The robot's forearm has two thin side plates, joined at the top by a flange. They need a second tie lower down, or they lean over like a parallelogram when the hand is pushed sideways.

Put the datum midway between the plates, at the middle of their hole pattern. The inner faces are at x = ±33.5 mm. Each plate is 4.8 mm thick and has two 5.5 mm holes, 8 mm above and 8 mm below the datum. The flange ends 69 mm above, and the wrist actuator begins 46 mm below. Arm cables run past in front and are fixed to your part by an adhesive tie mount, 19 mm square.

A sideways push of 137 N at the hand, the most the shoulder can give, puts up to 15 N m on each end. Two per robot make 200 a year.

To keep the plates square, the tie must resist bending at its ends, so a round spacer with one screw won't do. I use a plain block of aluminium 6061-T6, 67 mm long, 30 mm high and 12 mm thick, sawn from bar. The drilling and tapping are done in a jig.

Each end has two M5 threads 16 mm apart. The 15 N m makes 15 / 0.016 = 940 N in a screw, well within an M5. The block itself hardly notices: 15,000 / (12 × 30² / 6) = 8 MPa, or 9 beside the threads.

The 30 mm height gives the plates a broad face to bear on beyond the screws. It also leaves a flat front for the 19 mm tie mount. The 12 mm thickness leaves 3.5 mm beside each thread and keeps the rest of the forearm's depth free for cables.

Both ends are alike, so the piece fits either way round and in either arm.

The model, in OpenSCAD:

```openscad
// Forearm brace. z points up from the top of the forearm; the brief's datum, the block's middle, lies at z = -127.

$fn = 96;
eps = 0.01;

SHEET_5 = 4.76;
PITCH = 0.8;  // M5
TAP_DRILL = 4.2;
SCREW_D = 5;
SCREW_LENGTH = 12;
SIDES = [1, -1];

FORE_X = 33.5;  // inner faces of the side plates
BRACE_Z = -127;  // ties the side plates into a frame
BRACE_H = 30;
BRACE_T = 12;

// A blind thread for a screw whose seat is z = 0, z outward; the thread begins grip below it.
module tapped_hole(d, length, grip) {
    end = length + 2 * PITCH;
    translate([0, 0, -end])
        cylinder(d = d, h = end - grip + eps);
    translate([0, 0, -end - 2 * PITCH])
        cylinder(d = TAP_DRILL, h = 2 * PITCH + eps);
}

difference() {
    translate([0, 0, BRACE_Z])
        cube([2 * FORE_X, BRACE_T, BRACE_H], center = true);
    for (turn = [0, 180], s = SIDES)
        rotate([0, 0, turn])
            translate([FORE_X + SHEET_5, 0, BRACE_Z + s * 8])
                rotate([0, 90, 0])
                    tapped_hole(SCREW_D, SCREW_LENGTH, SHEET_5);
}
```
